People lean on this piece, grip it to pull the chair out, and lift the whole 5 kg chair by it. It joins the two rear posts of a dining chair. In mm from the floor below the seat's middle, y to the rear, each post has a flat lap facing rearward through (±188, 246, 878), leaning back 14° and turned 20° so that the outer side comes forward. The lap ends 39 mm further down in a hollow of 8 mm radius, which cups the rail's lower front edge. A 5 mm screw comes through each post from the front with 18 mm of thread to spare. Two back slats, 25 mm wide and 8 mm thick, rise outward at 37° from upright and are fixed from behind at (±190, 258, 852), their screws running forward into the posts. A sitter may press 450 N rearward at the middle. Bends may be no tighter than five times the thickness.

The laps face 20° apart from straight on each side, so the rail has to curve through 40°. I bow a moulded oak strip by steam to a 500 mm radius, about 23 times its thickness, and leave the ends straight so they bed flat on the laps.

The strip is 60 mm high and 22 mm thick. Over the 370 mm between the posts, 450 N gives 450 × 370 / 4 = 42 N·m, or about 9 MPa. Bending is no problem; the thickness serves the screws, whose pilots leave about 3 mm of wood at the back.

The ends run on past the posts and are routed to a half-round of 30 mm radius, and all long edges have an 8 mm radius, for the hand and to bed in the hollows of the laps. Behind, each slat end gets a slanting housing 27 mm wide, open at the bottom. It gives the slat 1 mm of play on each side and glue area besides its screw.

The model, in FreeCAD:

```python
"""Top rail, in its own coordinates.

The origin is where the centre lines of the straight ends would meet, 322 mm behind
and 850 mm above the brief's datum. X points to the right and Z up the rail, leaning back 14 degrees.
"""

from math import cos, radians, sin, tan
import FreeCAD as App
import Part
from FreeCAD import Vector

POST_D = 34  # diameter of a rear post
POST_KNEE, POST_UPPER = (144, 161, 560), 347
POST_BEND = 24
POST_LEAN, POST_TURN = (6.5, -6.5), 56
RAIL_KNEE, RAIL_LEAN = (0, 322, 850), 14
RAIL_H, RAIL_T, RAIL_EDGE_R = 60, 22, 8
RAIL_HALF, RAIL_BEND, RAIL_R = 247, 40, 500
SLAT_W = 25
SLAT_T = 8
CROSS_AT, CROSS_LEAN, SLAT_SLANT = (0, 237, 600), 7.5, 37
SLAT_KNEE, SLAT_BEND, SLAT_REACH = 85, 5, 232  # the rear slat, from the crossing to a knee and on to a screw
SLAT_TAIL = 16
SLAT_PLAY = 1
RAIL_SCREW = (5, 45)
HEAD_SINK = 1
RAIL_SCREW_Z = 9
SLAT_SCREW = (4, 35)

X, Y, Z = Vector(1, 0, 0), Vector(0, 1, 0), Vector(0, 0, 1)


def at(position=(0, 0, 0), x=0, y=0, z=0):
    """A place moved to a position, then turned about its own X, Y and Z."""
    turn = App.Rotation(X, x) * App.Rotation(Y, y) * App.Rotation(Z, z)
    return App.Placement(Vector(*position), turn)


def within(place, other):
    """A place of the chair, in the coordinates of the piece at place."""
    return place.inverse() * other


def pilot(joint, grip, d, length):
    """The pilot hole of a screw; joint: the face between two pieces, Z toward the head, which lies grip above it."""
    place = within(RAIL, joint)
    return Part.makeCylinder(0.7 * d / 2, length - grip + 0.5, place.Base, place.Rotation.multVec(-Z))


POST = at(POST_KNEE, *POST_LEAN, POST_TURN) * at(x=90)
RAIL = at(RAIL_KNEE, x=-RAIL_LEAN)
c, s = cos(radians(RAIL_BEND / 2)), sin(radians(RAIL_BEND / 2))
RAIL_END = RAIL * at((RAIL_HALF * c, -RAIL_HALF * s, 0), z=-RAIL_BEND / 2) * at(x=-90)  # X outward, Y down, Z rearward
CROSS = at(CROSS_AT, x=90 - CROSS_LEAN)
SLAT = CROSS * at((0, 0, -1.5 * SLAT_T), z=90 - SLAT_SLANT) * at(x=90)  # X rises to the right, Y forward
LAP = RAIL_END * at((0, 0, -RAIL_T / 2))

# where the straight upper part of the post passes the level of the rail screw
bend = radians(POST_BEND)
post_tip = POST * at((POST_UPPER * sin(bend), POST_UPPER * cos(bend), 0))
knee, tip = (within(LAP, p).Base for p in (POST, post_tip))
POST_TOP = knee + (tip - knee) * ((-RAIL_SCREW_Z - knee.y) / (tip.y - knee.y))

RAIL_JOINT = LAP * at((POST_TOP.x, POST_TOP.y, 0), x=180)
SLAT_JOINT = SLAT * at((SLAT_KNEE, 0, 0), z=SLAT_BEND) * at((SLAT_REACH, SLAT_T / 2, 0), x=90, z=-90)  # Y toward the tip
HOUSING_W, HOUSING_L = SLAT_W + 2 * SLAT_PLAY, 4 * SLAT_W
HEAD_HOUSING = SLAT_JOINT * at((0, SLAT_TAIL + SLAT_PLAY, 0))  # its floor, at the round end

reach = RAIL_HALF - RAIL_H / 2
end = App.Placement(
    Vector(reach * c, -reach * s, 0),
    App.Rotation(Z, Vector(-s, -c, 0), Vector(c, -s, 0)),
)

# the section, X up the rail
h, t = RAIL_H / 2, RAIL_T / 2
i, j = h - RAIL_EDGE_R, t - RAIL_EDGE_R
section = Part.Wire([
    Part.makeCircle(RAIL_EDGE_R, Vector(i, j, 0), Z, 0, 90),
    Part.makeLine(Vector(i, t, 0), Vector(-i, t, 0)),
    Part.makeCircle(RAIL_EDGE_R, Vector(-i, j, 0), Z, 90, 180),
    Part.makeLine(Vector(-h, j, 0), Vector(-h, -j, 0)),
    Part.makeCircle(RAIL_EDGE_R, Vector(-i, -j, 0), Z, 180, 270),
    Part.makeLine(Vector(-i, -t, 0), Vector(i, -t, 0)),
    Part.makeCircle(RAIL_EDGE_R, Vector(i, -j, 0), Z, 270, 360),
    Part.makeLine(Vector(h, -j, 0), Vector(h, j, 0)),
])

# the round ends
upper_half = Part.makeBox(RAIL_H, RAIL_H, 2, Vector(0, -RAIL_H / 2, -1))
half_section = Part.Face(section).common(upper_half).Faces[0]
half_section.Placement = end
round_end = half_section.revolve(end.Base, Vector(s, c, 0), 180)

# the bow between them
tangent = RAIL_R * tan(radians(RAIL_BEND / 2))
right, left = Vector(tangent * c, -tangent * s, 0), Vector(-tangent * c, -tangent * s, 0)
bow = Part.Wire([
    Part.makeLine(end.Base, right),
    Part.Arc(right, Vector(0, RAIL_R - RAIL_R / c, 0), left).toShape(),
    Part.makeLine(left, Vector(-reach * c, -reach * s, 0)),
])
section.Placement = end
rail = bow.makePipeShell([section], True, False)
rail = rail.fuse([round_end, round_end.mirror(Vector(), X)]).removeSplitter()

w = HOUSING_W / 2
outline = Part.Wire([
    Part.makeLine(Vector(-w, -w, 0), Vector(-w, -HOUSING_L, 0)),
    Part.makeLine(Vector(-w, -HOUSING_L, 0), Vector(w, -HOUSING_L, 0)),
    Part.makeLine(Vector(w, -HOUSING_L, 0), Vector(w, -w, 0)),
    Part.Arc(Vector(w, -w, 0), Vector(0, 0, 0), Vector(-w, -w, 0)).toShape(),
])
floor = within(RAIL, HEAD_HOUSING)
outline.Placement = floor
housing = Part.Face(outline).extrude(floor.Rotation.multVec(Vector(0, 0, SLAT_W)))
rail_pilot = pilot(RAIL_JOINT, (POST_D - HEAD_SINK) / 2 - POST_TOP.z, *RAIL_SCREW)
slat_pilot = pilot(SLAT_JOINT, SLAT_T, *SLAT_SCREW)
for tool in (housing, rail_pilot, slat_pilot):
    rail = rail.cut(tool).cut(tool.mirror(Vector(), X))

result = rail.removeSplitter()
Part.show(result)
```
